- Guides the rear bearings of a motor spindle. As the shaft warms, their outer rings must slide by about 0.2 mm without rocking or wearing the seat.
- The two bearings are 35 mm outside and 20 mm long together. They lie 2 to 22 mm ahead of the end shield's inner face, which is the datum.
- A wave spring 34.4 mm across fills the first 2 mm and has to be kept central.
- The part sits in the aluminium shield's hub, in a 41 mm bore that ends at the datum. It must stay tight there up to 60 K above room temperature.
- The motor's winding begins 25 mm ahead of the datum.
- Side load 245 N.
- 3,000 a year.

Bearing rings sliding in bare aluminium would wear it. The bore would also open by 35 × 11e-6 × 60 = 0.023 mm more than the rings, on a play of only 0.01 mm. A steel sleeve grows with the rings. It is C45, turned from tube, hardened and ground.

The bore is 35.01 mm: the rings slide, but have no room to rock. The outside is 41.06 mm, 0.06 mm tight in the hub. Warming by 60 K takes about 0.03 mm of that, so half the grip remains. The wall is 3 mm. Pressing the sleeve into the hub, whose own wall is 3.5 mm, closes the bore by 0.015 mm or more, which would jam the rings. So the bore is ground to its 35.01 mm in the shield, after pressing.

At 23 mm long, it covers both bearings with 1 mm to spare and runs back to the datum, so the same bore centres the spring. It ends 2 mm short of the winding. All edges have 0.5 mm chamfers, which lead the sleeve into the hub and the rings into the sleeve.

CAD program (build123d, mm):

```python
"""Bearing liner. The sliding seat for two 7003C.

z = 0 is its front end; the shield's inner face, the datum, is at z = 23.
"""

from build123d import *

EDGE = 0.5  # chamfer on turned edges
REAR_BEARING = (17, 4.8, 35, 10)
REAR_JOURNAL, _, REAR_SEAT, REAR_W = REAR_BEARING
FLOAT_FIT = 0.01
LINER_D = 41
LINER_L = 23
LINER_PRESS = 0.06


def half_section(outside, inside):
    """The face between two outlines, each from front to rear, to be revolved about z."""
    with BuildSketch(Plane.XZ) as section:
        Polygon(*[(d / 2, z) for d, z in outside + inside[::-1]], align=None)
    return section.sketch


def bevelled(d, start, end, front=EDGE, rear=EDGE):
    """A round with chamfered ends; negative chamfers open the mouths of a bore."""
    points = [(d - 2 * front, start), (d, start + abs(front)), (d, end - abs(rear)), (d - 2 * rear, end)]
    return list(dict.fromkeys(points))


def sleeve(d, bore, length):
    with BuildPart() as ring:
        revolve(half_section(bevelled(d, 0, length), bevelled(bore, 0, length, -EDGE, -EDGE)), Axis.Z)
    return ring.part


LINER = (LINER_D + LINER_PRESS, REAR_SEAT + FLOAT_FIT, LINER_L)  # the bore as it is ground in the shield

result = sleeve(*LINER)
```
